A rock crusher's main shaft turns at 331 rpm and takes 6.7 kJ a turn from its motor; the wheel on its free end must store at least two turns' energy and offset half the unbalance of a 1700 kg jaw on a 12 mm eccentric. Along the shaft from the seal ring that stops the hub, the 130 r6 seat ends at 190 mm and an end plate bears at 200 mm; a 32 mm wide key stands 7 mm proud on the eccentric's side, and bolt heads on the bearing cover end 5 mm inboard of the ring's face, out to 190 mm radius. Up to 1100 mm of diameter is free, the site is wet and dusty, and the rough part, 40 a year, must also serve for the belt pulley, with five ISO 4183 D grooves at 37 mm pitch and 794 mm pitch diameter.

Two turns ask for 13.4 kJ, and half the jaw's unbalance is 1700 × 0.012 / 2 = 10.2 kg m. I sand-cast the wheel in grey iron and turn it. At 34.7 × 0.405 = 14 m/s the rim is lightly stressed.

The pulley sets the outside: 794 + 2 × 8.1 = 810 mm across, and 206 mm wide for grooves that span 181 mm. The rim is 52 mm thick, which leaves 24 mm under a 28 mm groove. It weighs 184 kg and stores ½ × 184 × (0.38 × 34.7)² = 16 kJ.

Opposite the keyway, a segment 66 mm thick stands on one side of the web. Its 38 kg at 245 mm, with the sixth web hole left solid, gives about 10 kg m. It ends 4 mm short of the hub's face, so it would clear the cover's bolts on either side.

The five 100 mm holes in the 60 mm web give a puller its hold. The 230 mm hub keeps 43 mm of iron over the keyway.

The part in FreeCAD (millimetres):

```python
"""Flywheel."""

import math

import FreeCAD as App
import Part
from FreeCAD import Vector

EDGE_R = 7
ROOT_R = 12
COVE_R = 24
WHEEL_BORE = 130
WHEEL_KEY = (32, 18, 180)
WHEEL_KEY_DEPTHS = (11, 7.4)
WHEEL_R = 405
WHEEL_W = 206
RIM_R = 353
WEB = 60
HUB_R, HUB_W, WHEEL_DRAFT, WHEEL_CHAMFER = 115, 200, 4, 2
WEB_HOLES, WEB_HOLE, WEB_CIRCLE, WEB_STEP = 5, 100, 222, 60
WEIGHT_CHORD, WEIGHT = 170, 66  # cast counterweight
Z = Vector(0, 0, 1)


def block(xs, ys, zs, radius=0):
    """A box between pairs of coordinates, with all edges rounded if a radius is given."""
    box = Part.makeBox(*(abs(b - a) for a, b in (xs, ys, zs)), Vector(min(xs), min(ys), min(zs)))
    if radius:
        box = box.makeFillet(radius, box.Edges)
    return box


def circles(shape):
    return [e for e in shape.Edges if isinstance(e.Curve, Part.Circle)]


def wheel_casting(stock=0):
    """Origin in the middle of the hub; the counterweight lies opposite the keyway, and takes the place of the sixth hole."""
    hub, rim = HUB_W / 2 + stock, WHEEL_W / 2 + stock
    half = [(WHEEL_BORE / 2 - stock, hub), (HUB_R, hub), (HUB_R + WHEEL_DRAFT, WEB / 2), (RIM_R - WHEEL_DRAFT, WEB / 2), (RIM_R, rim), (WHEEL_R + stock, rim)]

    weight_r, weight_h = RIM_R + ROOT_R, WEB / 2 + WEIGHT
    y = math.sqrt(weight_r**2 - WEIGHT_CHORD**2)
    start, end = Vector(-WEIGHT_CHORD, y, 0), Vector(-WEIGHT_CHORD, -y, 0)
    outline = Part.Wire([
        Part.Arc(start, Vector(-weight_r, 0, 0), end).toShape(),
        Part.LineSegment(end, start).toShape(),
    ])
    weight = Part.Face(outline).extrude(Z * -weight_h)
    weight = weight.makeFillet(EDGE_R, [
        e for e in weight.Edges
        if (e.CenterOfMass - Vector(-WEIGHT_CHORD, 0, -weight_h)).Length < 0.01
    ])

    points = [Vector(r, 0, z) for r, z in half] + [Vector(r, 0, -z) for r, z in reversed(half)]
    section = Part.Face(Part.makePolygon(points + points[:1]))
    wheel = section.revolve(Vector(0, 0, 0), Z, 360)
    wheel = wheel.makeFillet(COVE_R, [e for e in circles(wheel) if abs(abs(e.CenterOfMass.z) - WEB / 2) < 0.01])

    holes = []
    for i in range(WEB_HOLES):
        angle = math.radians(WEB_STEP * (i - (WEB_HOLES - 1) / 2))
        base = Vector(WEB_CIRCLE * math.cos(angle), WEB_CIRCLE * math.sin(angle), -WEB)
        holes.append(Part.makeCylinder(WEB_HOLE / 2, 2 * WEB, base))
    wheel = wheel.cut(holes)
    wheel = wheel.makeFillet(EDGE_R, [e for e in circles(wheel) if abs(e.Curve.Radius - WEB_HOLE / 2) < 0.01])
    return wheel.fuse(weight).removeSplitter()


wheel = wheel_casting()
wheel = wheel.makeChamfer(WHEEL_CHAMFER, [e for e in circles(wheel) if round(e.Curve.Radius) in (WHEEL_BORE / 2, WHEEL_R)])
wheel = wheel.cut(block((0, WHEEL_BORE / 2 + WHEEL_KEY_DEPTHS[1]), (-WHEEL_KEY[0] / 2, WHEEL_KEY[0] / 2), (-HUB_W / 2, HUB_W / 2)))

result = wheel
Part.show(result)
```
